Loop grip for one half of floral scissors; 400,000 a year, the same part on both halves.

- Datum: pivot axis; x to the tip; y = 0 is the plane where the closed grips meet, this one on the negative side; z = 0 is its blade's inner face.
- Its blade: hardened steel, z = 0 to 2.7. The tang runs back to x = -109, tapering from 8 mm deep at x = -40 to about 4 mm at x = -92, centred near y = -13 at x = -55 and y = -6 at x = -92. It has a 3.6 mm hole at (-30, -14), a spur down to y = -31 at x = -31 and a hooked end.
- Other blade: its shoulder turns within 12 mm of the pivot; its straight back runs 10.9 mm from the axis.
- The grips stop the stroke: closed at y = 0, open beyond 60°, without hard knocks.
- Clear opening at least 55 x 22 mm; 150 N squeeze toward y = 0.
- Room: x above -125, y above -57.
- Wet, sap, disinfectant.

The steel takes the squeeze, so the grip can be soft: TPE of about 95 Shore A, moulded in one shot over the tang. It fills the hole and surrounds spur and hook, so it cannot pull off.

The handle is 12 mm thick and parts at z = 0, which leaves 3.3 and 6 mm of elastomer over the tang's faces. The loop's walls have 2° of draft. The opening is about 65 × 25 mm with rounded walls. The inner bar is the thick one, round the tang; the outer bar is about 5 mm wide and would fold under the full squeeze.

A 9 × 6 mm pad at x = -92 ends the closing stroke, with steel 3.6 mm behind its face. Ahead of it the bar bows away from y = 0 to leave room for skin.

The collar's hollow end stays about 15 to 17 mm from the pivot, clear of the other blade's shoulder. Its blunt horn meets that blade's back at 76°.

CAD program (FreeCAD, mm):

```python
"""Handle."""

import FreeCAD as App
import Part
from FreeCAD import Vector
from math import cos, dist, radians, sin, tan

BLADE_T = 2.7  # at the pivot, ground from 3 mm strip
TIP, TIP_R = (53.5, -0.6), 0.4  # the tips cross by 1.2
EDGE_RISE, EDGE_LENGTH = 6, 45  # from the tip to the heel
SPINE = [(53.5, 1.5, 3), (42.5, 10.5, 19), (-6.5, 11, 8)]  # corners: x, y, radius
THROAT, HEEL, HEEL_R = (-10, 0.5, 12), (2, -10, 20), 3
TANG = [(-22, -8, 12), (-52, -10, 100), (-102, -2, 12), (-109.5, -14, 2), (-105.5, -16, 2), (-99.5, -6, 9), (-56, -17, 60)]
SPUR = [(-35, -17, 5), (-33, -31, 2), (-28.5, -31, 2), (-27, -15.5, 9), (-9.5, -14.5, 4)]
TANG_HOLE_AT, TANG_HOLE_D = (-30, -14), 3.6  # the elastomer keys through it
HALF_T, BAND, DRAFT = 6, 2.6, 2  # the handle's half thickness, and half the band round its parting line
CREASE_R, EDGE_R = 1.5, 0.6
LOOP = [(-14, 0, 4), (-30, -4.5, 4.5), (-50, -6.5, 5), (-72, -4, 5), (-92, -1, 4.5), (-106, -4, 3.5), (-112, -18, 3),
        (-104, -35, 3), (-86.5, -45, 2.5), (-54.5, -51, 2), (-36, -47, 2.5), (-26.5, -34.5, 3.5), (-24, -25, 4),
        (-17.5, -18, 4), (-9, -17, 3.5), (-1, -19, 3.5)]
OPENING = [(-44, -21, 4), (-60, -20, 4), (-81, -14, 3.5), (-96.5, -11.5, 2.5), (-102.5, -19.5, 2.5), (-95.5, -32.5, 2),
           (-80, -41, 2), (-56, -46, 1.8), (-39, -39.5, 3), (-37.5, -26.5, 4)]
WALL_SWEEP = 81  # degrees of an ellipse, from the parting line to the side face
FRONT, FRONT_DRAFT = [(-18, 2), (-16.5, -4.5), (-14.5, -8), (-11, -10.5), (-8.2, -13), (-7.2, -16), (-6, -21)], 4
PAD_X, PAD_LENGTH, PAD_W, PAD_DEPTH = -92, 9, 6, 5.5  # its face lies on y = 0
MARK_AT, MARK_D, MARK_W, MARK_DEPTH = (-22.5, -11.5), 3.2, 0.4, 0.2  # the ring that an ejector pin leaves
GATE_X = -111.8


def edge_point(back):
    """The place on the cutting edge so far back from the tip."""
    return TIP[0] - back * cos(radians(EDGE_RISE)), TIP[1] - back * sin(radians(EDGE_RISE))


OUTLINE = [(*TIP, TIP_R), *SPINE, THROAT, *TANG, *SPUR, HEEL, (*edge_point(EDGE_LENGTH), HEEL_R)]


def plain_blade():
    """An unground blade without its pivot hole."""
    corners = [Vector(x, y, 0) for x, y, _ in OUTLINE]
    arcs = []
    for i, corner in enumerate(corners):
        radius = OUTLINE[i][2]
        back = (corners[i - 1] - corner).normalize()
        ahead = (corners[(i + 1) % len(corners)] - corner).normalize()
        half_angle = back.getAngle(ahead) / 2
        setback = radius / tan(half_angle)
        middle = corner + (back + ahead).normalize() * (radius / sin(half_angle) - radius)
        arcs.append((corner + back * setback, middle, corner + ahead * setback))
    edges = []
    for arc, following in zip(arcs, arcs[1:] + arcs[:1]):
        edges.append(Part.Arc(*arc).toShape())
        edges.append(Part.LineSegment(arc[2], following[0]).toShape())
    hole = Part.makeCylinder(TANG_HOLE_D / 2, BLADE_T, Vector(*TANG_HOLE_AT, 0))
    return Part.Face(Part.Wire(edges)).extrude(Vector(0, 0, BLADE_T)).cut(hole)


def contour(rows, z, inset, closed=False):
    """The smooth outline through rows at height z, each row moved to its left by inset(its width)."""
    spots = [Vector(x, y, z) for x, y, _ in rows]
    steps = [0.0]
    for a, b in zip(rows, rows[1:] + rows[:closed]):
        steps.append(steps[-1] + dist(a[:2], b[:2]))
    curve = Part.BSplineCurve()
    curve.interpolate(Points=spots, PeriodicFlag=closed, Parameters=steps)
    base = curve.toShape()
    up = Vector(0, 0, 1)
    moved = [p + up.cross(base.tangentAt(step)) * inset(row[2])
             for p, step, row in zip(spots, steps, rows)]
    curve = Part.BSplineCurve()
    curve.interpolate(Points=moved, PeriodicFlag=closed, Parameters=steps)
    edges = [curve.toShape()]
    if not closed:
        edges.append(Part.LineSegment(moved[-1], moved[0]).toShape())
    return Part.Wire(edges)


def handle_half():
    """The handle from its parting plane up to one side face, without the tang's room."""
    lean, last = tan(radians(DRAFT)), radians(WALL_SWEEP)
    # band and bevel
    sections = [contour(LOOP, 0, lambda w: 0), contour(LOOP, BAND, lambda w: BAND * lean), contour(LOOP, HALF_T, lambda w: w)]
    half = Part.makeLoft(sections, True, True)
    half = half.makeFillet(CREASE_R, [e for e in half.Edges if e.Length > 100 and e.CenterOfMass.z > 1])
    # end face of the collar
    points = [Vector(x, y, 0) for x, y in FRONT]
    curve = Part.BSplineCurve()
    curve.interpolate(points)
    rest = Part.makePolygon([points[-1], Vector(5, FRONT[-1][1], 0), Vector(5, FRONT[0][1], 0), points[0]])
    front = Part.Face(Part.Wire([curve.toShape(), *rest.Edges]))
    direction = Vector(-tan(radians(FRONT_DRAFT)), 0, 1) * (HALF_T + 1)
    half = half.cut(front.extrude(direction))
    end_face = max(half.Faces, key=lambda f: f.CenterOfMass.x)
    half = half.makeFillet(EDGE_R, [e for e in end_face.Edges if e.CenterOfMass.z > 0.1])
    # flat for the gate
    half = half.cut(Part.makeBox(10, 200, 200, Vector(GATE_X - 10, -100, -100)))
    # finger opening
    slices = []
    for turn in (radians(a) for a in range(0, 90, 17)):
        z, share = HALF_T * sin(turn) / sin(last), (1 - cos(turn)) / (1 - cos(last))
        slices.append(contour(OPENING, z, lambda w: -(w - HALF_T * lean) * share - z * lean, closed=True))
    half = half.cut(Part.makeLoft(slices, True, False, False, 8))
    # stop pad
    x, y, height = PAD_LENGTH / 2, PAD_DEPTH / 2, PAD_W / 2
    narrowing = height * tan(radians(DRAFT / 2))
    pad = Part.makeWedge(-x, 0, -y, -y + narrowing, -x + narrowing, x, height, y, y - narrowing, x - narrowing)
    pad = pad.rotated(Vector(0, 0, 0), Vector(1, 0, 0), 90).translated(Vector(PAD_X, -y, 0))
    pad = pad.makeFillet(EDGE_R, [e for e in pad.Edges if e.CenterOfMass.z > 0.1])
    # ejector mark
    mark_base = Vector(*MARK_AT, HALF_T - MARK_DEPTH)
    mark = Part.makeCylinder(MARK_D / 2, MARK_DEPTH, mark_base).cut(
        Part.makeCylinder(MARK_D / 2 - MARK_W, MARK_DEPTH, mark_base))
    return half.fuse(pad).cut(mark)


def make_handle():
    half = handle_half()
    whole = half.fuse(half.mirror(Vector(0, 0, 0), Vector(0, 0, 1))).removeSplitter()
    return whole.cut(plain_blade())


result = make_handle()
Part.show(result)
```
